On the side of a robot's shoulder a cable harness winds round a drum, and this cover closes that space against dust, damp cloths and fingers. Seen from outside, with the joint axis as origin, the opening is a 67 mm radius round the axis that narrows and runs down to a foot with 21 mm corners centred on (19, −140) and (−34, −140); the flat rim round it, with 11 mm bosses that reach into the opening, has M4 threads at (±67.5, 0), (±33.8, 58.5), (41.5, −133) and (−45, −156.5). The drum, 64 mm across, turns up to 30 mm above the rim, a foam gasket between rim and cover is to be squeezed to 1 mm, and 1,500 covers a year will be taken off and refitted for service.

A deep, curved lid at 1,500 a year repays a mould, and ABS takes the knocks of service. The skin is 2.5 mm thick.

Height follows from the drum. The cover is 33 mm high on a 1 mm gasket, so its inside lies 31.5 mm above the rim and clears the drum by 1.5 mm. The sides rise 20 mm nearly upright, which keeps room for the cables, then slope in 11 mm to the top. Both creases have large radii, and the walls are drafted to leave the mould.

The outline runs 6 mm outside the opening. Each of the six screws sits in a well 7.8 mm across with 3 mm of plastic under its head. The hole there grips a brass limiter, so the screw clamps metal and neither cracks the plastic nor crushes the foam.

Five of the wells stand 5.5 mm from the cover's edge, and outside them the skin is thinner: 1.5 mm beside the screw's head and 1 mm at 16 mm above the cover's underside. From there it would run out to a sharp lip where the well opens through the slope. Such a lip fills badly and chips, so a notch 7 mm wide, from the well out through the edge, cuts it back to that height of 16 mm. The sixth well stands 7.2 mm from the edge, and its lip is cut back to 21 mm, where the skin is 1.4 mm thick.

The model, in build123d:

```python
"""Shoulder cover, seen from outside; z = 0 is its underside, 1 mm above the shoulder's rim."""

import math
from collections import namedtuple
from build123d import *

J3_BACK, J3_UP = 75, 326.5  # from J2, across and along the upper arm's cheeks: 335 apart
FOREARM_L = 380
DRAFT = math.tan(math.radians(1.5))
SKIN = 2.5  # of moulded covers
GASKET = 1
Thread = namedtuple("Thread", "pitch core clear head key sink")
M = {3: Thread(0.5, 2.5, 3.4, 5.5, 2.5, 6.2), 4: Thread(0.7, 3.3, 4.5, 7, 3, 8), 5: Thread(0.8, 4.2, 5.5, 8.5, 4, 9.5),
     6: Thread(1, 5, 6.6, 10, 5, 11), 8: Thread(1.25, 6.8, 9, 13, 6, 15), 12: Thread(1.75, 10.2, 13.5, 18, 10, 26)}
Belt = namedtuple("Belt", "pitch width motor reducer teeth")
BELTS = {"J1": Belt(5, 15, 40, 40, 70), "J3": Belt(5, 15, 32, 32, 105), "J4": Belt(5, 9, 25, 30, 48), "J5": Belt(3, 6, 30, 30, 140)}


def pitch_radius(belt, teeth):
    return teeth * belt.pitch / (2 * math.pi)


def centres(belt):
    """The distance between the pulleys at which the belt is taut."""
    free = belt.pitch * (belt.teeth - (belt.motor + belt.reducer) / 2)
    step = pitch_radius(belt, belt.reducer - belt.motor)
    return round((free + math.sqrt(free**2 - 8 * step**2)) / 4, 2)


def at(way, level, u=0, v=0):
    return Vector({"X": (level, u, v), "Y": (u, level, v), "Z": (u, v, level)}[way[-1]])


def ring(pcd, count, start=0, about=(0, 0)):
    turns = [math.radians(start + 360 * k / count) for k in range(count)]
    return [(about[0] + pcd / 2 * math.cos(t), about[1] + pcd / 2 * math.sin(t)) for t in turns]


def grid(us, vs):
    return [(u, v) for u in us for v in vs]


def both(value):
    return -value, value


def oblong(u0, u1, v0, v1, r, top=None):
    """A rectangle's corners as circles (u, v, radius); top: another radius for the two upper ones."""
    top = top or r
    return [(u1 - r, v0 + r, r), (u1 - top, v1 - top, top), (u0 + top, v1 - top, top), (u0 + r, v0 + r, r)]


def moved(spots, by):
    return [(s[0] + by[0], s[1] + by[1], *s[2:]) for s in spots]


def flipped(spots):
    """As seen from the other side."""
    return [(-s[0], *s[1:]) for s in spots[::-1]]


def grown(circles, by):
    return [(u, v, r + by) for u, v, r in circles]


def wrap(circles):
    """An outline as a band round circles, anticlockwise; a negative radius is a hollow.
    For each circle: centre, radius, the angle of the outward normal where the band arrives, and how far it turns there."""
    normals = [math.atan2(b[1] - a[1], b[0] - a[0]) - math.acos((a[2] - b[2]) / math.dist(a[:2], b[:2])) for a, b in zip(circles, circles[1:] + circles[:1])]
    turns = [(normals[k] - normals[k - 1]) % math.tau - math.tau * (c[2] < 0) for k, c in enumerate(circles)]
    return [(*c, normals[k - 1], turns[k]) for k, c in enumerate(circles)]


def polar(u, v, r, angle):
    return u + r * math.cos(angle), v + r * math.sin(angle)


def outline(circles, way="Z", level=0):
    """The face inside such a band."""
    arcs = [[at(way, level, *polar(u, v, r, a + t * f)) for f in (0, 0.5, 1)] for u, v, r, a, t in wrap(circles)]
    return Face(Wire([edge for a, b in zip(arcs, arcs[1:] + arcs[:1]) for edge in (Edge.make_three_point_arc(*a), Edge.make_line(a[2], b[0]))]))


def rounded(points):
    """Edges through points (u, v); a third number rounds that corner."""
    corners, edges = [Vector(p[:2]) for p in points], []
    last = corners[0]
    for before, here, after, p in zip(corners, corners[1:], corners[2:] + [None], points[1:]):
        if len(p) == 2:
            edges.append(Edge.make_line(last, here))
            last = here
            continue
        back, forth = (before - here).normalized(), (after - here).normalized()
        reach = p[2] / math.tan(math.radians(back.get_angle(forth)) / 2)
        edges += [Edge.make_line(last, here + back * reach), Edge.make_tangent_arc(here + back * reach, -back, here + forth * reach)]
        last = here + forth * reach
    return edges


def slab(axis, circles, profile):
    """A solid whose flank is the profile, points (inset, level), swept round the outline."""
    flank, along = rounded(profile), at(axis, 1)
    faces = [outline(grown(circles, -p[0]), axis, p[1]) for p in (profile[0], profile[-1])]
    band = wrap(circles)
    for (u, v, r, a, t), following in zip(band, band[1:] + band[:1]):
        start, end = at(axis, 0, *polar(u, v, r, a)), at(axis, 0, *polar(u, v, r, a + t))
        inward = [-at(axis, 0, *polar(0, 0, 1, angle)) for angle in (a, a + t)]
        first, second = (Plane(p, x_dir=n, z_dir=n.cross(along)).location for p, n in zip((start, end), inward))
        pivot = Axis(at(axis, 0, u, v), at(axis, 0, 1, 0).cross(at(axis, 0, 0, 1)) * math.copysign(1, t))
        faces += [Face.revolve(e.moved(first), abs(math.degrees(t)), pivot) for e in flank]
        faces += [Face.extrude(e.moved(second), at(axis, 0, *polar(*following[:4])) - end) for e in flank]
    return Solid(Shell(faces))


def turned(profile, way="+Z", u=0, v=0):
    """A closed profile of (radius, level), revolved about the axis through (u, v)."""
    radial = at(way, 0, 1, 0)
    place = Plane(at(way, 0, u, v), x_dir=radial, z_dir=radial.cross(at(way, 1))).location
    return Solid.revolve(Face(Wire(rounded([*profile, profile[0][:2]]))).moved(place), 360, Axis(at(way, 0, u, v), at(way, 1)))


def rod(way, d, start, end, u=0, v=0, taper=0):
    return turned([(0, start), (d / 2, start), (d / 2 - taper * abs(end - start), end), (0, end)], way, u, v)


SUPPORT_RIM = 92
SUPPORT_COVER = [(0, 0, 73), (-154, -81, -100), (-19, -140, 27), (34, -140, 27), (162.5, -68, -100)]  # wholly on the rim, which is narrower behind
SUPPORT_SCREWS = [*ring(135, 6)[:4], (-41.5, -133), (45, -156.5)]
CHEEK_R = 65
CHEEK_RIM = 104
ARM_W = 126
J3_AT = (-J3_BACK, J3_UP)
J3_MOTOR_AT = (-J3_BACK, J3_UP - centres(BELTS["J3"]))
CHEEK = [(*J3_AT, CHEEK_R), (*J3_MOTOR_AT, CHEEK_R)]
ARM_SCREW_R = CHEEK_R - 6.5
ARM_SCREWS = [(-J3_BACK, J3_UP + ARM_SCREW_R), (-J3_BACK, J3_MOTOR_AT[1] - ARM_SCREW_R), *grid((-J3_BACK - ARM_SCREW_R, -J3_BACK + ARM_SCREW_R), (171, 276))]
ELBOW_COVER = oblong(-52, 52, -66, 66, 14, 44)
ELBOW_SCREWS = grid(both(46), (-44, 20))
TINE_RIM = 55
FOREARM_W = 71
J5_AT = (FOREARM_L, 0)
FOREARM_SIDE = [(96, -36, 14), (230, -12.5, 41), (*J5_AT, 48), (230, 12.5, 41), (96, 36, 14)]
FOREARM_SCREWS = [*grid([96], both(43)), *grid([222], both(48)), *grid([FOREARM_L + 4], both(43))]
WRIST_R = 40.5
WRIST_SCREWS = ring(69, 4, 45)
Cover = namedtuple("Cover", "circles height lip bevel blend screws m inserts", defaults=((),))
COVERS = {
    "Upper arm": Cover(moved(CHEEK, (J3_BACK, -J3_UP)), ARM_W - CHEEK_RIM - GASKET, 9, 13, 11, moved(ARM_SCREWS, (J3_BACK, -J3_UP)), 4, grid(both(32), [22])),
    "Forearm": Cover(FOREARM_SIDE, FOREARM_W - TINE_RIM - GASKET, 6, 9, 5, FOREARM_SCREWS, 3, [(354, 27)]),
    "Shoulder": Cover(flipped(SUPPORT_COVER), ARM_W - SUPPORT_RIM - GASKET, 20, 11, 10, flipped(SUPPORT_SCREWS), 4),
    "Elbow": Cover(ELBOW_COVER, 31, 22, 7, 6, ELBOW_SCREWS, 4),
    "Wrist": Cover([(0.25, 0, WRIST_R - 0.25), (-0.25, 0, WRIST_R - 0.25)], 18, 3.5, 20, 6, WRIST_SCREWS, 3),
}
COVER_SEAT = 3  # under the screws' heads
LIMITER = {3: (4.3, 5.4), 4: (5.5, 7.4)}
INSERT = (5, 6)  # diameter and length


def cover_shell(cover, wall=0):
    """The outside, or with a wall the room inside."""
    lip, top = DRAFT * cover.lip, cover.height - wall
    slope = math.atan2(cover.bevel - lip, cover.height - cover.lip)
    knee, brow = wall * math.tan(slope / 2), wall * math.tan(math.pi / 4 - slope / 2)
    r, edge = cover.blend - wall, cover.bevel + brow
    return slab("Z", cover.circles, [(wall, 0), (lip + wall, cover.lip - knee, r), (edge, top, r), (edge + r * math.tan(math.pi / 4 - slope / 2) + 0.3, top)])


def screw_well(m, d, top, spot):
    """A well of diameter d, and under it the hole in which a limiter is tight."""
    hole = (LIMITER[m][0] - 0.02 * m) / 2
    return turned([(0, 0), (hole, 0), (hole, COVER_SEAT), (d / 2, COVER_SEAT), (d / 2 + DRAFT * top / 2, top), (0, top)], "Z", *spot)


def cover_wells(cover):
    """The wells of the screws and the holes of the inserts."""
    top = cover.height + 1
    return ([screw_well(cover.m, M[cover.m].head + 0.8, top, spot) for spot in cover.screws]
            + [rod("Z", INSERT[0], cover.height - INSERT[1] - 1, top, *spot) for spot in cover.inserts])


def cover_room(cover):
    r = M[cover.m].head / 2 + 2.3
    with BuildPart() as room:
        add(cover_shell(cover, SKIN))
        add([rod("Z", 2 * r, -1, cover.height, *spot, taper=-DRAFT / 2) for spot in cover.screws], mode=Mode.SUBTRACT)
        for spot in cover.inserts:
            add(rod("Z", INSERT[0] + 4, cover.height - INSERT[1] - 2.5, cover.height, *spot, taper=-DRAFT), mode=Mode.SUBTRACT)
    return room.part


NOTCH_FLOORS = (21, 16, 16, 16, 16, 16)  # in the order of the cover's screws; the first stands farther from the edge


def notches(cover):
    """From each well out through the edge, where the skin would run out to a sharp lip."""
    rim, r, top = outline(cover.circles).outer_wire(), M[cover.m].head / 2, cover.height + 1
    found = []
    for (x, y), floor in zip(cover.screws, NOTCH_FLOORS):
        way = (rim.closest_points(Vertex(x, y, 0))[0] - Vector(x, y, 0)).normalized() * 12
        found.append(slab("Z", [(x, y, r), (x + way.X, y + way.Y, r)], [(0, floor), (-DRAFT * (top - floor), top)]))
    return found


cover = COVERS["Shoulder"]

with BuildPart() as shell:
    add(cover_shell(cover))
    add(cover_room(cover), mode=Mode.SUBTRACT)
    add(cover_wells(cover), mode=Mode.SUBTRACT)
    add(notches(cover), mode=Mode.SUBTRACT)

result = shell.part
```
